Rain that passes a rover's roof seams drops into the space between the cargo room's end wall and a plastic end cover. Leads and sensors live there. Catch the water and let it fall at the sides.

Datum: the end wall's outer face, on the middle plane, at the height of a lead grommet, 24 mm across. Distances out are from that wall, which is 3 mm aluminium.

- Two roof gutters end 4 mm out, 47 mm up.
- The seam between roof and cover runs across at 62 to 65 mm out.
- A satellite receiver hangs from 66 mm out, its plug down to 25 mm up.
- A camera begins 108 mm out, 20 mm below the datum.
- The cover's two stiffeners stand 194 mm to either side.

The only load is water. The rover may stand on a 30 % slope, which is 17°. Fifty a year, two per rover.

The tray must start above the grommet, pass under gutters and seam, and stop short of the camera. I weld it to the end wall 20 mm above the datum and let it fall 10° outward. It reaches 81 mm out, which is 16 mm past the seam.

Its outer edge is bent up into a lip that stands 10 mm above the sheet. Water collects along this lip and runs off at the two open ends. On a slope steeper than 10° the uphill tray tips back, and its water runs to the wall and along it to the same ends. I therefore ask for a weld that runs unbroken along the whole of the tray's upper side, since water would leak between stitches on to the grommet. It is laid in short lengths that join, to limit warping of the wall. The tray is 380 mm long, so the ends lie 4 mm inside the stiffeners, far to the side of grommet and camera. The lip's top stays about 7 mm lower than the receiver's plug.

With no load but water, 2 mm 5052 is enough, and it welds to the aluminium wall. One laser-cut blank and one bend make it. It is coated together with the frame, which also covers the weld.

The model, in build123d:

```python
"""Drip tray. Welded along a bulkhead, under the gutters' ends and the roof's seam with the end cover.
It sheds their water at its ends, clear of grommet and camera.
Weld unbroken along the whole upper side: on a slope steeper than 10° the water runs back to the wall.
Drawn level: the origin is the middle of the welded edge, on the underside, 20 above the brief's datum; x runs outward, down the 10° fall."""

from math import hypot
from build123d import *

SKIN = 2
DRIP_Y = 190
DRIP_L = 76
DRIP_LIP = 8


def both(points):
    """An outline from its right half."""
    return [*points, *((-p[0], *p[1:]) for p in reversed(points))]


def outline(plane, points):
    """A sketch of one polygon; a third number rounds that corner."""
    with BuildSketch(plane) as sketch:
        with BuildLine():
            Polyline([p[:2] for p in points], close=True)
        make_face()
        for x, y, r in (p for p in points if len(p) > 2 and p[2]):
            fillet(sketch.vertices().sort_by_distance((x, y, 0))[0], r)
    return sketch.sketch


def slab(plane, points, thickness, mode=Mode.ADD):
    """Extrudes an outline along the plane's normal."""
    extrude(outline(plane, points), amount=thickness, dir=plane.z_dir, mode=mode)


def bend(plane, start, end, angle, t, r=None):
    """Bends a sheet that lies on the plane, left of the edge from start to end: up for a positive angle.
    Returns the plane of the next flat, with its origin in the middle of the bend's far edge and y pointing on."""
    a, b, up, r = plane.from_local_coords(start), plane.from_local_coords(end), plane.z_dir, r or t
    along = (b - a).normalized()
    middle = (a + b) / 2
    centre = middle + up * (t + r if angle > 0 else -r)
    way = -along if angle > 0 else along
    add(Solid.revolve(Face(Wire.make_polygon([a, b, b + up * t, a + up * t])), abs(angle), Axis(centre, way)))
    turn = Axis((0, 0, 0), way)
    return Plane(centre + (middle - centre).rotate(turn, abs(angle)), -along, up.rotate(turn, abs(angle)))


def flange(plane, start, end, angle, length, t, r=None, corner=0):
    """A bend and a rectangular flat of that length beyond it."""
    flat, half = bend(plane, start, end, angle, t, r), hypot(end[0] - start[0], end[1] - start[1]) / 2
    slab(flat, both([(half, 0), (half, length, corner)]), t)
    return flat


with BuildPart() as tray:
    slab(Plane.XY, [(0, -DRIP_Y), (DRIP_L, -DRIP_Y), (DRIP_L, DRIP_Y), (0, DRIP_Y)], SKIN)
    flange(Plane.XY, (DRIP_L, -DRIP_Y), (DRIP_L, DRIP_Y), 90, DRIP_LIP, SKIN, corner=3)

result = tray.part
```
